A robot's wheel turns on a fixed axle held at one end, with motor and brake inside the hub. Positions are from the tyre's middle plane, outboard positive, in mm.

- Leg: 24 thick, outboard face at −36, with a 16.05 hole and a slot 17 wide and 4 deep across that face.
- Bearing 20 × 32 × 7 at −27 to −20; a disc spring needs 0.8 beyond it.
- Lip seal for a 20 mm shaft, in the hub's cover at −34.5 to −29.5.
- Bearing 12 × 24 × 6 at 24 to 30, after a 0.5 shim. The hub's blind end is at 31.
- The outer rings are pressed into the hub and its cover, so the axle must slide in by hand.
- Encoder board, bore 26, at −18.8.
- Stator, bore 24, −12 to 6; brake, bore 22, 10 to 20.3; both with 6 mm keys.
- A 6 mm lead enters inboard and serves all three.
- Loads: 200 N up, 160 N sideways at the floor 62.5 below, 7.5 Nm of torque.
- 600 a year.

Everything threads on from one end or the other, so the diameters fall away on both sides of a 26 mm collar. Outboard come 24.04 mm for the pressed stator, 21.95 for the brake and 11.99 for the small bearing. Inboard are a 19.99 mm journal, on which the seal's lip runs too, and a 16 mm shank for an M16 × 1.5 nut. Both journals are 0.01 mm under size, so the bearings slide.

Two flats, 16.94 mm apart, sit in the leg's slot and take the motor's reaction. One 6 mm keyway serves stator and brake.

The lead runs in an 8 mm bore from the inboard end. Its sheath ends beside the stator, where the cores for motor and encoder leave by a 5 mm cross hole. A 5 mm bore and a 3 mm cross hole carry the brake's wires on.

The shank is weakest where it enters the leg: 200 N × 40 mm + 160 N × 62.5 mm = 18 Nm on 377 mm³, or 48 MPa. I turn it from 303 stainless, which machines well and needs no coating on its fits.

The model, in FreeCAD:

```python
"""Axle."""

import FreeCAD as App
import Part
from FreeCAD import Vector

WHEEL_OFFSET = 48
LEG_T = 24
B6804 = (20, 32, 7)
B6901 = (12, 24, 6)
PRESS = 0.04
JOURNAL_PLAY = 0.01  # g6 journals, which slide into bearings whose outer rings are pressed
STATOR_Z = -12
STATOR_BORE = 24
BRAKE_Z = 10
BRAKE_BORE = 22
BRAKE_GAP = 0.3
ARMATURE_T = 3
LEAF_T = 0.4
BRAKE_SHIM_T, PRELOAD_L = 0.5, 0.8  # the shim is chosen to set the gap; both bearings slide on the axle, and a spring takes up the stack
NOSE_BEARING_Z = 24
HUB_BEARING_Z = -27
AXLE_FLATS, AXLE_SLOT, AXLE_SHANK, AXLE_END, AXLE_BORE, AXLE_KEY_W = 17, 4, 16, -70, 8, 6
LEG_FACE = LEG_T / 2 - WHEEL_OFFSET
SIDES = (-1, 1)
Y_DIR, Z_DIR = Vector(0, 1, 0), Vector(0, 0, 1)


def chamfered(profile):
    """A turned profile of (radius, z); a third number breaks its corner."""
    points = []
    for k, corner in enumerate(profile):
        here = Vector(corner[0], 0, corner[1])
        if len(corner) > 2:
            for near in (profile[k - 1], profile[(k + 1) % len(profile)]):
                direction = (Vector(near[0], 0, near[1]) - here).normalize()
                points.append(here + direction * corner[2])
        else:
            points.append(here)
    return points


def turned(profile):
    points = chamfered(profile)
    face = Part.Face(Part.makePolygon(points + [points[0]]))
    return face.revolve(Vector(0, 0, 0), Z_DIR, 360)


NOSE_SEAT_END = NOSE_BEARING_Z + B6901[2]
HUB_SEAT_END = HUB_BEARING_Z + B6804[2]
LEAF_Z = NOSE_BEARING_Z - LEAF_T
ARMATURE_Z = LEAF_Z - ARMATURE_T
AXLE_SHOULDER, BRAKE_END = LEG_FACE - AXLE_SLOT, ARMATURE_Z - BRAKE_GAP
SPRING_SHOULDER, SHIM_SHOULDER = HUB_SEAT_END + PRELOAD_L, NOSE_BEARING_Z - BRAKE_SHIM_T
JOURNAL_R, NOSE_JOURNAL_R = (B6804[0] - JOURNAL_PLAY) / 2, (B6901[0] - JOURNAL_PLAY) / 2
STATOR_SEAT_R, BRAKE_SEAT_R = (STATOR_BORE + PRESS) / 2, (BRAKE_BORE - 0.05) / 2  # both are keyed; the brake is bonded against its shoulder
AXLE_PROFILE = [(0, AXLE_END), (AXLE_SHANK / 2, AXLE_END, 1), (AXLE_SHANK / 2, AXLE_SHOULDER), (JOURNAL_R, AXLE_SHOULDER, 0.5), (JOURNAL_R, SPRING_SHOULDER),
                (13, SPRING_SHOULDER), (13, STATOR_Z), (STATOR_SEAT_R, STATOR_Z), (STATOR_SEAT_R, BRAKE_Z, 0.3), (BRAKE_SEAT_R, BRAKE_Z), (BRAKE_SEAT_R, BRAKE_END, 0.5),
                (7.5, BRAKE_END), (7.5, SHIM_SHOULDER), (NOSE_JOURNAL_R, SHIM_SHOULDER), (NOSE_JOURNAL_R, NOSE_SEAT_END, 0.5), (0, NOSE_SEAT_END)]
AXLE_KEY_FLOOR, AXLE_KEY_END, AXLE_FLAT_END = 9, STATOR_Z - 3, LEG_FACE + 1
AXLE_WAY_Z, AXLE_WAY_D, BRAKE_WAY_Z, BRAKE_WAY_D = STATOR_Z - 2.7, 5, BRAKE_Z - 2, 3

axle = turned(AXLE_PROFILE)

# way of the motor's lead
axle = axle.cut(Part.makeCylinder(AXLE_BORE / 2, STATOR_Z - AXLE_END, Vector(0, 0, AXLE_END), Z_DIR))
axle = axle.cut(Part.makeCylinder(AXLE_WAY_D / 2, 14, Vector(0, 0, AXLE_WAY_Z), Y_DIR))

# way of the brake's lead
axle = axle.cut(Part.makeCylinder(AXLE_WAY_D / 2, NOSE_SEAT_END - STATOR_Z + 1, Vector(0, 0, NOSE_SEAT_END), -Z_DIR))
axle = axle.cut(Part.makeCylinder(BRAKE_WAY_D / 2, 13, Vector(0, 0, BRAKE_WAY_Z), -Y_DIR))

# keyway, round at its closed end and open towards the nose
key_r = AXLE_KEY_W / 2
p1 = Vector(-key_r, AXLE_KEY_FLOOR, AXLE_KEY_END)
p2 = Vector(key_r, AXLE_KEY_FLOOR, AXLE_KEY_END)
p3 = Vector(key_r, AXLE_KEY_FLOOR, AXLE_KEY_END + 40)
p4 = Vector(-key_r, AXLE_KEY_FLOOR, AXLE_KEY_END + 40)
keyway = Part.Wire([
    Part.Arc(p1, Vector(0, AXLE_KEY_FLOOR, AXLE_KEY_END - key_r), p2).toShape(),
    Part.LineSegment(p2, p3).toShape(),
    Part.LineSegment(p3, p4).toShape(),
    Part.LineSegment(p4, p1).toShape(),
])
axle = axle.cut(Part.Face(keyway).extrude(Vector(0, 6, 0)))

flat_y = AXLE_FLATS / 2 - 0.03
for side in SIDES:  # flats that carry the motor's reaction into the leg
    corner = Vector(-10, min(side * flat_y, side * 12), AXLE_SHOULDER)
    axle = axle.cut(Part.makeBox(20, 12 - flat_y, AXLE_FLAT_END - AXLE_SHOULDER, corner))

result = axle.removeSplitter()
Part.show(result)
```
